Air should flow smoothly where a round boom hangs under a wing. You design the front half of the cover; the rear half butts against it 25 mm behind the wing spar.

Datum: the boom's axis, straight under the spar. The boom is 45 mm across and runs on ahead. The wing's underside lies about 40 mm over the axis near the spar and 43 mm at 70 mm ahead; the leading edge is 61 mm up and 106 mm ahead. Inside, a metal saddle clasps the boom between 45 and 65 mm ahead, 51 mm across, with a 22 mm wide neck that rises into the wing.

It carries only air load at 30 m/s and rotor wash, in sun and rain. It has to slide on over the boom from the front. Build rate: 120 a year.

A thin, doubly curved shell with a closed bore is hard to draw from a mould, and 120 a year would not pay for one. I sinter it from PA12.

The nose starts 215 mm ahead of the spar as a ring of 47.6 mm, barely thicker than the boom. From there the body swells to about 70 mm wide and rises to meet the wing. Its top is trimmed to the wing's own section with a 0.5 mm gap, so it follows the underside without forcing it.

From 140 mm ahead of the spar the inside is hollow, with a 1.5 mm wall. That is enough for air load, and clears the saddle by about 1.6 mm underneath. Ahead of that the material closes down onto the boom and gives a long seat for glue. The bore is 45.3 mm, so the piece slides along the boom with a film of adhesive. The rear edge is cut square for the butt joint.

Rain can get in through the gap under the wing. In a closed hollow it would stay below the boom, shut in by the glued nose and the rear half. So the floor has a 5 mm drain hole on the centre line, 15 mm behind the spar, where it lies within 0.1 mm of its lowest point.

The model, in CadQuery:

```python
"""Front fairing."""

import math
import cadquery as cq

GLUE = 0.1  # bond line
UPPER = (((0, 0), (0, 0.043), (0.09, 0.1), (0.26, 0.112)), 0.44, 0.6, 0.185)  # 14% thick with 3% of camber
LOWER = (((0, 0), (0, 0.027), (0.05, 0.048)), 0.17, 0.3, 0.0615)
SKIN = 1.2
SPAR_Y, SPAR_Z, SPAR_UP, KINK = 38, 385, 8, 120  # the spar's axis, its height over the chord, and where the dihedral begins
DIHEDRAL, INCIDENCE = 0.8, 3
ROOT_LEAD, ROOT_TRAIL, LEAD_SWEEP, TRAIL_SWEEP = -134, 293, 2.3, 3.65  # on the centre line, from the spar
ROOT_X = 100
BLEND_X, BLEND_LEAD, BLEND_DEPTH = 260, 26, 0.7  # the root swells into the fuselage
BOOM_X = 690
BOOM_Z = 329
BOOM_D = 45
FAIRING = [(-215, 23.8, -23.8, 0, 23.8, 2, 2), (-170, 25.5, -25, 2, 27, 2.1, 2.1), (-125, 29, -27, 16, 42, 2.4, 2.4), (-75, 33, -28.5, 34, 62, 2.9, 3), (30, 35, -29, 36, 62, 2.9, 3),
           (140, 33, -28.5, 33, 56, 2.9, 3), (205, 30, -27, 22, 44, 2.5, 2.6), (255, 26.5, -25, 5, 30, 2.1, 2.2), (300, 23.8, -23.8, 0, 23.8, 2, 2)]  # y from the spar
FAIRING_SEAM = 25  # two prints, to fit the printer
FAIRING_WALL = 1.5
FAIRING_DRAIN_D, FAIRING_DRAIN_Y = 5, 15  # through the floor, where it lies lowest


def tan(degrees):
    return math.tan(math.radians(degrees))


TILT = cq.Location((0, 0, 0), (0, 1, 0), -DIHEDRAL)
HALF = cq.Location((KINK, SPAR_Y, SPAR_Z)) * TILT * cq.Location((-KINK, 0, 0))  # the port wing: x along the spar's axis
CHORD = HALF * cq.Location((0, 0, 0), (1, 0, 0), -INCIDENCE) * cq.Location((0, 0, -SPAR_UP))  # the same, with z = 0 in the plane of the chords
PYLON = cq.Location((BOOM_X, SPAR_Y, BOOM_Z)) * TILT  # the boom's axis under the spar, square to the wing
LOCK_X = (HALF.inverse * PYLON).toTuple()[0][0]


def last_below(values, at):
    """The index of the last of the rising values that is not over the given one."""
    return sum(value <= at for value in values) - 1


def through(rows, at):
    """The row at any station, on curves that pass through the given rows and never overshoot them."""
    rates = [[(v - u) / (b[0] - a[0]) for u, v in zip(a, b)] for a, b in zip(rows, rows[1:])]
    slopes = [rates[0], *([2 * p * q / (p + q) if p * q > 0 else 0 for p, q in zip(a, b)] for a, b in zip(rates, rates[1:])), rates[-1]]
    k = min(max(last_below([r[0] for r in rows], at), 0), len(rows) - 2)
    h = rows[k + 1][0] - rows[k][0]
    t = (at - rows[k][0]) / h
    return [(1 + 2 * t) * (1 - t) ** 2 * a + t * (1 - t) ** 2 * h * p + t * t * (3 - 2 * t) * b + t * t * (t - 1) * h * q for a, b, p, q in zip(rows[k], rows[k + 1], slopes[k], slopes[k + 1])]


def inside(rows, y, wall):
    """The row at y, drawn in by a wall that is measured square to the surface."""
    row, before, after = through(rows, y), through(rows, y - 0.5), through(rows, y + 0.5)
    for k, sign in ((1, -1), (2, 1), (4, -1)):
        row[k] += sign * wall * math.hypot(1, after[k] - before[k])
    return row


def arch_points(row, side, count):
    """Half of a section, above (1) or below (-1): evenly spaced points from one end of the widest line over the crown to the other."""
    y, half, low, mid, top, below, above = row
    high, fullness = (top - mid, above) if side > 0 else (low - mid, below)
    turns = [k * math.pi / 200 for k in range(201)]
    rise = [math.sin(t) ** (2 / fullness) if 0 < k < 200 else 0 for k, t in enumerate(turns)]
    fine = [(half * math.copysign(abs(math.cos(t)) ** (2 / fullness), math.cos(t)), y, mid + high * r) for t, r in zip(turns, rise)]
    run = [0]
    for a, b in zip(fine, fine[1:]):
        run.append(run[-1] + math.dist(a, b))
    points = [fine[0]]
    for k in range(1, count):
        s = run[-1] * k / count
        i = last_below(run, s)
        points.append([a + (b - a) * (s - run[i]) / (run[i + 1] - run[i]) for a, b in zip(fine[i], fine[i + 1])])
    return [cq.Vector(*p) for p in (*points, fine[-1])]


def arch(points, side):
    size = (points[1] - points[0]).Length
    ways = [cq.Vector(0, 0, way * side * size) for way in (1, -1)]
    return cq.Edge.makeSpline(points, tangents=ways, parameters=list(range(len(points))), scale=False)


def ring(row, count=12):
    return cq.Wire.assembleEdges([arch(arch_points(row, side, count), side) for side in (-1, 1)])


def body(rows, stations, wall=0):
    return cq.Workplane(obj=cq.Solid.makeLoft([ring(inside(rows, y, wall)) for y in stations]))


def crowded(start, end, count):
    """Stations from start to end that lie closer at both ends."""
    return [start + (end - start) * (1 - math.cos(math.pi * k / count)) / 2 for k in range(count + 1)]


def bezier(points, t):
    """The point at t and the direction there."""
    while len(points) > 2:
        points = [(a[0] + (b[0] - a[0]) * t, a[1] + (b[1] - a[1]) * t) for a, b in zip(points, points[1:])]
    (y0, z0), (y1, z1) = points
    return (y0 + (y1 - y0) * t, z0 + (z1 - z0) * t), (y1 - y0, z1 - z0)


def nose_curve(profile, lead, trail, thick):
    nose, helper, start, slope = profile
    return [(lead + u * (trail - lead), v * thick * (trail - lead)) for u, v in (*nose, *((u, slope * (1 - u)) for u in (helper, start)))]


def side_edges(x, profile, sign, lead, trail, thick, out):
    """One side of the section at x, from the nose to the trailing edge. out: 0 is the skin's inner face, SKIN its outer one."""
    control, points, ways = nose_curve(profile, lead, trail, thick), [], []
    steps = [(k / 10) ** 1.3 for k in range(11)]
    for t in steps:
        (y, z), (dy, dz) = bezier(control, t)
        size = math.hypot(dy, dz)
        points.append(cq.Vector(x, y - out * dz / size, sign * (z + out * dy / size)))
        ways.append(cq.Vector(0, dy, sign * dz) * (len(control) - 1))
    end = cq.Vector(x, trail, sign * out * math.hypot(1, profile[3] * thick))
    return [cq.Edge.makeSpline(points, tangents=[ways[0], ways[-1]], parameters=steps, scale=False), cq.Edge.makeLine(points[-1], end)]


def wing(x, sign):
    """Profile, lead, trail and thickness of the wing's upper (1) or lower (-1) side at x."""
    blend = max((BLEND_X - x) / (BLEND_X - ROOT_X), 0) ** 2
    lead, trail = ROOT_LEAD + x * tan(LEAD_SWEEP), ROOT_TRAIL - x * tan(TRAIL_SWEEP)
    swollen = lead - BLEND_LEAD * blend
    return (UPPER, swollen, trail, (trail - lead) / (trail - swollen)) if sign > 0 else (LOWER, swollen, trail, 1 + BLEND_DEPTH * blend)


def foil(x, out=SKIN):
    sides = []
    for sign in (1, -1):
        profile, lead, trail, thick = wing(x, sign)
        sides.append(side_edges(x, profile, sign, lead, trail, thick, out))
    upper, lower = sides
    return cq.Wire.assembleEdges([*upper, cq.Edge.makeLine(upper[1].endPoint(), lower[1].endPoint()), *lower])


def fairing():
    """Blends the boom into the wing's underside."""
    place = PYLON.inverse * CHORD
    section = cq.Face.makeFromWires(foil(LOCK_X - 36, SKIN + 0.5).moved(cq.Location((-10, 0, 0)) * place))
    above = cq.Workplane(obj=cq.Solid.extrudeLinear(section, cq.Vector(100, 0, 0))).union(
        cq.Workplane(cq.Plane(place * cq.Location((LOCK_X - 45, -70, 0)))).box(90, 270, 60, centered=False)
    )
    boom = cq.Workplane("XZ", origin=(0, -250, 0)).circle((BOOM_D + 3 * GLUE) / 2).extrude(-600)
    drain = cq.Workplane("XY", origin=(0, FAIRING_DRAIN_Y, -BOOM_D)).circle(FAIRING_DRAIN_D / 2).extrude(BOOM_D)
    part = (
        body(FAIRING, crowded(FAIRING[0][0], FAIRING[-1][0], 28))
        .cut(body(FAIRING, crowded(-140, 192, 20), FAIRING_WALL))
        .cut(above)
        .cut(boom)
        .cut(drain)
    )
    return cq.Workplane(obj=max(part.solids().vals(), key=lambda solid: solid.Volume()))


def make_front_fairing():
    rear = cq.Workplane("XZ", origin=(0, FAIRING_SEAM - GLUE / 2, 0)).rect(200, 200).extrude(-400)
    return fairing().cut(rear)


result = make_front_fairing()
```
